Behind a baby in a high chair is a hard curved shell, and this is the padding on it, inside a removable cover. Heights run along the back from the upper rail's centre line.

- The shell's front is hollow, 388 mm in radius and 350 mm wide at its crown; its top is 87 mm above the line.
- The seat board is 210 mm below the line.
- The guard's inner face is 204 to 215 mm in front of the shell at the middle. The baby needs at least 165 mm of that and may have no more than 210 mm.
- The cover's cloth is 1 mm thick all round, and a 1 mm band lies behind it. A slot 220 × 24 mm in the cover's rear lets the padding out for washing.
- A child leans on it with up to 250 N.
- Yearly need: 5,000.

The guard's distance sets the thickness. Cloth and band take 3 mm; with 22 mm of foam the baby has 179 to 190 mm, inside both limits.

I choose soft polyurethane, which can be folded and fed out through the cover's slot. It is moulded to the shell's curve: a flat sheet pushed into the hollow would crease at the front and pull at its cover.

The pad is 328 mm wide and 278 mm high. It ends 83 mm above the line, just under the shell's crown, and 195 mm below it, clear of the seat board. The front edge is rounded to 14 mm, so the baby's arms and shoulders meet no corner. In outline the top corners have a 71 mm radius and the lower ones 39 mm. The mould parts at the curved rear face, and the sides have 1° of draft toward the front.

CAD program (FreeCAD, mm):

```python
"""Back foam. X runs across, Y down the back from the upper rail's centre line, and Z to the rear.
At the middle the shell's front face is at Z = 42.8."""

import FreeCAD as App
import Part
from FreeCAD import Vector
from math import asin, cos, pi, radians, tan

BOW = 1200
BACK_T = 18
DISH_ANGLE, DISH_R, DISH_END_R = 27, 400, 20  # rails, shell and cushion curve round the child
BACK_PAD_W, BACK_PAD_TOP, BACK_PAD_BOTTOM, BACK_PAD_T = 330, -84, 196, 25
BACK_PAD_R, BACK_PAD_LOW_R, BACK_PAD_EDGE = 72, 40, 15
WALL = 3
DRAFT = 1
CLOTH = 1
DISH, HOLLOW_R = (DISH_R + DISH_END_R) * (1 - cos(radians(DISH_ANGLE))), DISH_R - BACK_T / 2
FAR = 600  # a length that runs clear past a piece


def arc(x, y, radius, start, end):
    circle = Part.Circle(Vector(x, y, 0), Vector(0, 0, 1), radius)
    return Part.ArcOfCircle(circle, start, end).toShape()


def bowed(width, front, rear, corner, rear_corner, inset=0):
    """An outline with a bowed edge toward -Y and round corners."""
    side, end = width / 2 - inset, rear - inset
    # the corner arcs touch the bow from inside
    x = width / 2 - corner
    lean = asin(x / (BOW - corner))
    y = front + BOW - (BOW - corner) * cos(lean)
    rear_x, rear_y = width / 2 - rear_corner, rear - rear_corner
    r, rear_r = corner - inset, rear_corner - inset
    return Part.Wire([
        arc(0, front + BOW, BOW - inset, 1.5 * pi - lean, 1.5 * pi + lean),
        arc(x, y, r, 1.5 * pi + lean, 2 * pi),
        Part.makeLine(Vector(side, y, 0), Vector(side, rear_y, 0)),
        arc(rear_x, rear_y, rear_r, 0, pi / 2),
        Part.makeLine(Vector(rear_x, end, 0), Vector(-rear_x, end, 0)),
        arc(-rear_x, rear_y, rear_r, pi / 2, pi),
        Part.makeLine(Vector(-side, rear_y, 0), Vector(-side, y, 0)),
        arc(-x, y, r, pi, 1.5 * pi - lean),
    ])


def layer(outline, inset, front, rear, taper=0):
    """An outline carried along Z, between two depths of the back's curve."""
    curve = Part.makeCylinder(HOLLOW_R + rear, FAR).cut(Part.makeCylinder(HOLLOW_R + front, FAR))
    curve.Placement = App.Placement(
        Vector(0, -FAR / 2, DISH - HOLLOW_R), App.Rotation(Vector(1, 0, 0), -90)
    )
    wide = outline(inset).translated(Vector(0, 0, DISH))
    narrow = outline(inset + 2 * DISH * tan(radians(taper))).translated(Vector(0, 0, -DISH))
    return Part.makeLoft([wide, narrow], True, True).common(curve)


def back_outline(inset=0):
    return bowed(BACK_PAD_W, BACK_PAD_TOP, BACK_PAD_BOTTOM, BACK_PAD_R, BACK_PAD_LOW_R, inset)


inset = CLOTH

pad = layer(back_outline, inset, inset - WALL - BACK_PAD_T, -WALL - CLOTH - inset, DRAFT)

front_face = min(pad.Faces, key=lambda face: face.CenterOfMass.Length)
result = pad.makeFillet(BACK_PAD_EDGE - inset, front_face.Edges)
Part.show(result)
```
